Each side frame of a rover swings on a shaft that also drives a bevel gear inside the body. Distances run outward from the body's middle plane.

- Gear: bore 20 mm, from 23 to 50 mm, with a 6 x 6 x 22 mm key centred at 37 mm.
- Bearings, bore 20 mm: 55 to 67 mm and 171 to 183 mm. The inner one is fitted from the inner end, the outer one from the outer end, and the shaft must locate both.
- Frame's hub: bore 20 mm, from 183.5 to 276 mm, held by a 6 mm spring pin across the shaft at 266 mm.
- Nothing nearer than 20 mm to the middle plane.
- Load: 60 N m of torque, reversing, and 66 N m of bending at the outer bearing.
- Low mass matters; damp and dust outside the body.
- Yearly quantity: 4.

The key and the pin settle the material. At 60 N m the key presses its seat with about 123 MPa and the pin presses the 3.5 mm wall with about 173 MPa, both reversing. I choose 42CrMo4, turned from thick tube and zinc plated against damp.

To save mass the outer 120 mm is bored to 13 mm. Under the outer bearing that leaves 645 mm³, so 66 N m gives 102 MPa. The bore can't continue at that size: the key's seat reaches within 6.5 mm of the axis, and no wall would be left. Inboard it is 10 mm, which leaves 1.5 mm there, at roughly 120 MPa in shear.

The bore runs right through, and left open it would let damp and dust from outside in to the gears. So I close the outer end with a rubber plug for a 13 mm bore, pressed in once the pin is in. It may be 6 mm long at most, as the pin's hole begins 7 mm from that end.

Two 24 mm collars locate the bearings from inside. The journals are 20.01 mm for a light press. Elsewhere the ends are 19.98 mm, so bearings, gear and hub slide on freely.

The part in CadQuery (millimetres):

```python
"""Half shaft."""

import math
import cadquery as cq

LEAD_IN = 0.5
SLIP = 0.04
RING_FIT = 0.01
PIVOT_BEARING = (20, 42, 12)
BOSS_END = 276
BOSS_PIN = 266
BODY_HALF_W = 186
BULKHEAD_T = 15
CARRIER_AT = 52
SIDE_AT = BODY_HALF_W - BULKHEAD_T
DIFF_KEY, DIFF_KEY_L, DIFF_KEY_SEAT, DIFF_KEY_AT = 6, 22, 3.5, 37  # DIN 6885 A
SHAFT_START, SHAFT_BORE, SHAFT_COLLAR_D, CROSS_PIN_D, COLLAR_L, NECK_RAMP = 24, 10, 24, 6, 4, 8
SHAFT_MOUTH_D, SHAFT_MOUTH_L = 13, 120  # a rubber plug, 6 long at most, closes the mouth outboard of the pin


def chamfered(points):
    """A half section (r, z); a third number breaks that corner."""
    out = []
    for k, (r, z, *edge) in enumerate(points):
        if not edge:
            out.append((r, z))
        for other in (points[k - 1], points[(k + 1) % len(points)]) if edge else ():
            share = edge[0] / math.dist((r, z), other[:2])
            out.append((r + (other[0] - r) * share, z + (other[1] - z) * share))
    return out


CARRIER_FACE = CARRIER_AT + BULKHEAD_T
SHAFT_R, SLIDE_R = (PIVOT_BEARING[0] + RING_FIT) / 2, (PIVOT_BEARING[0] - SLIP / 2) / 2
INNER_JOURNAL, OUTER_JOURNAL = CARRIER_FACE - PIVOT_BEARING[2], SIDE_AT + PIVOT_BEARING[2]
SHAFT_NECK = [(SHAFT_COLLAR_D / 2, CARRIER_FACE + COLLAR_L), (SHAFT_R, CARRIER_FACE + COLLAR_L + NECK_RAMP), (SHAFT_R, SIDE_AT - COLLAR_L - NECK_RAMP), (SHAFT_COLLAR_D / 2, SIDE_AT - COLLAR_L)]
HALF_SHAFT_SECTION = [
    (SHAFT_BORE / 2, SHAFT_START), (SLIDE_R, SHAFT_START, LEAD_IN), (SLIDE_R, INNER_JOURNAL - 1), (SHAFT_R, INNER_JOURNAL), (SHAFT_R, CARRIER_FACE), (SHAFT_COLLAR_D / 2, CARRIER_FACE), *SHAFT_NECK,
    (SHAFT_COLLAR_D / 2, SIDE_AT), (SHAFT_R, SIDE_AT), (SHAFT_R, OUTER_JOURNAL), (SLIDE_R, OUTER_JOURNAL + 1), (SLIDE_R, BOSS_END, LEAD_IN),
    (SHAFT_MOUTH_D / 2, BOSS_END), (SHAFT_MOUTH_D / 2, BOSS_END - SHAFT_MOUTH_L), (SHAFT_BORE / 2, BOSS_END - SHAFT_MOUTH_L)]
DIFF_KEY_FLOOR = PIVOT_BEARING[0] / 2 - DIFF_KEY_SEAT

shaft = (
    cq.Workplane("XZ")
    .polyline(chamfered(HALF_SHAFT_SECTION))
    .close()
    .revolve(360, (0, 0, 0), (0, 1, 0))
)
keyway = (
    cq.Workplane("ZX", origin=(0, DIFF_KEY_FLOOR, DIFF_KEY_AT))
    .slot2D(DIFF_KEY_L, DIFF_KEY)
    .extrude(DIFF_KEY)
)
cross_pin = (
    cq.Workplane("XZ", origin=(0, 0, BOSS_PIN))
    .circle(CROSS_PIN_D / 2)
    .extrude(SHAFT_COLLAR_D / 2, both=True)
)

result = shaft.cut(keyway).cut(cross_pin)
```
